Under an indoor serving robot, a cover must close the opening through which a technician changes the battery, and keep the battery pressed up into its cradle. Datum is the battery's middle, on the underside of a steel floor plate 6.35 mm thick. The opening is 133 mm wide and runs from 110 mm in front to 110 mm behind; a bay for the plug, 92 mm wide, extends it to 150 mm behind. The floor plate has M5 threads 40 mm to each side, 120 mm in front and 160 mm behind. The battery weighs 3.8 kg and rests on two foam strips, 60 mm before and behind its middle, squeezed from 9 to 6.35 mm. Bumps treble its weight. The ground is 34 mm below, and sills reach 8 mm. Bare hands hold the part. 3,000 a year.

Ground clearance is short, so the hatch is a flat plate with no ribs or bends. It is 140 × 300 mm, which laps the opening by 3.5 mm at the sides and 20 mm at the ends, where the four screws sit.

Stiffness sets the thickness. Three times the battery's weight is 112 N on a span of 280 mm. In 3.04 mm steel that sags about 0.6 mm, at only some 22 MPa. A 1.5 mm plate would sag over 4 mm, more than the foam's 2.65 mm of squeeze, and the battery would rattle.

S235 is laser cut with its 5.5 mm holes, which leave some play for catching four threads overhead. The corners have a 20 mm radius. Since hands hold it, the edges are broken in a vibratory trough before powder coating. The plate and its screw heads still clear the ground by about 28 mm.

CAD program (CadQuery, mm):

```python
"""Battery hatch. Closes the floor under the battery and its plug, and presses it into its cradle.

z = 0 is the hatch's underside, 3.04 below the datum on the floor plate; y points to the rear."""

import cadquery as cq

CLEAR = {3: 3.4, 3.5: 4, 4: 4.5, 5: 5.5, 6: 6.6}
FRAME_T = 3.04
SIGNS = (1, -1)
CORNERS = [(sx, sy) for sx in SIGNS for sy in SIGNS]
HATCH, HATCH_Y = (140, 300, 20), 20
HATCH_SCREWS = [(sx * 40, HATCH_Y + sy * 140) for sx, sy in CORNERS]

width, length, corner_r = HATCH

hatch = (
    cq.Workplane("XY")
    .center(0, HATCH_Y)
    .rect(width, length)
    .extrude(FRAME_T)
    .edges("|Z")
    .fillet(corner_r)
)
screw_holes = cq.Workplane("XY").pushPoints(HATCH_SCREWS).circle(CLEAR[5] / 2).extrude(FRAME_T)

result = hatch.cut(screw_holes)
```
